A finger plane for violin makers needs its cutter: 3,000 a year, 8 mm wide within 0.1 mm, for maple and ebony, honed by the user on ordinary stones.

Measure everything from the middle of the cutting edge, along the blade. It lies on a flat bed at 40° to the sole, in a channel 8.4 mm wide. The bed starts 3.3 mm back. A clamp presses on the top face, 2.0 mm above the bed, with 490 N at 3.1 mm and 320 N at 22.2 mm. Friction there must hold a 30 N push lengthwise.

The sole is curved across at 25 mm radius, and the edge has to follow it. Keep at least 8° of clearance behind the edge. The user should be able to hone away 15 mm. Nothing may reach further than 54 mm from the edge.

I make it a plain parallel strip of O1 tool steel, 46.5 × 8.0 × 2.0 mm, without slot or hole. Hardened throughout, it can be honed back about 20 mm before the rear clamping point nears the arched top end.

The bevel faces the bed at 30°, which leaves 40 − 30 = 10° of clearance. It ends 2 / tan 30° = 3.46 mm back, just behind the start of the bed, so the front clamping point has almost no overhang. A 25° bevel would end 4.3 mm back and leave 1.2 mm unsupported there.

Seen along the stroke, the sloping edge looks flatter than it is. I grind it to 25 × sin 40° = 16 mm radius in the blade's own plane.

The blanks are laser cut, hardened and tempered, and then ground on faces and sides to take out distortion and hold the width. The bevel is ground last, so that hardening cannot spoil the edge.

CAD program (CadQuery, mm):

```python
"""Blade."""

from math import radians, sqrt, tan
import cadquery as cq

BLADE_LENGTH, BLADE_WIDTH, BLADE_THICK, BLADE_ARCH_R = 46.5, 8.0, 2.0, 7.0
BEVEL, EDGE_R = 30.0, 16.0  # on the bed, the edge's curve follows the sole


def arched_strip(length, width, radius):
    """A strip along +x whose far end is arched."""
    side = length - radius + sqrt(radius**2 - width**2 / 4)
    return (
        cq.Workplane("XY")
        .moveTo(side, width / 2)
        .lineTo(0, width / 2)
        .lineTo(0, -width / 2)
        .lineTo(side, -width / 2)
        .threePointArc((length, 0), (side, width / 2))
        .close()
    )


blade = arched_strip(BLADE_LENGTH, BLADE_WIDTH, BLADE_ARCH_R).extrude(BLADE_THICK)

# curved bevel, toward the bed
heel_r = EDGE_R - BLADE_THICK / tan(radians(BEVEL))
bevel = (
    cq.Workplane("YZ", origin=(EDGE_R, 0, 0))
    .polyline([(heel_r, 0), (2 * EDGE_R, 0), (2 * EDGE_R, BLADE_THICK), (EDGE_R, BLADE_THICK)])
    .close()
    .revolve(180, (0, 0, 0), (0, 1, 0))
)
blade = blade.cut(bevel)

result = blade
```
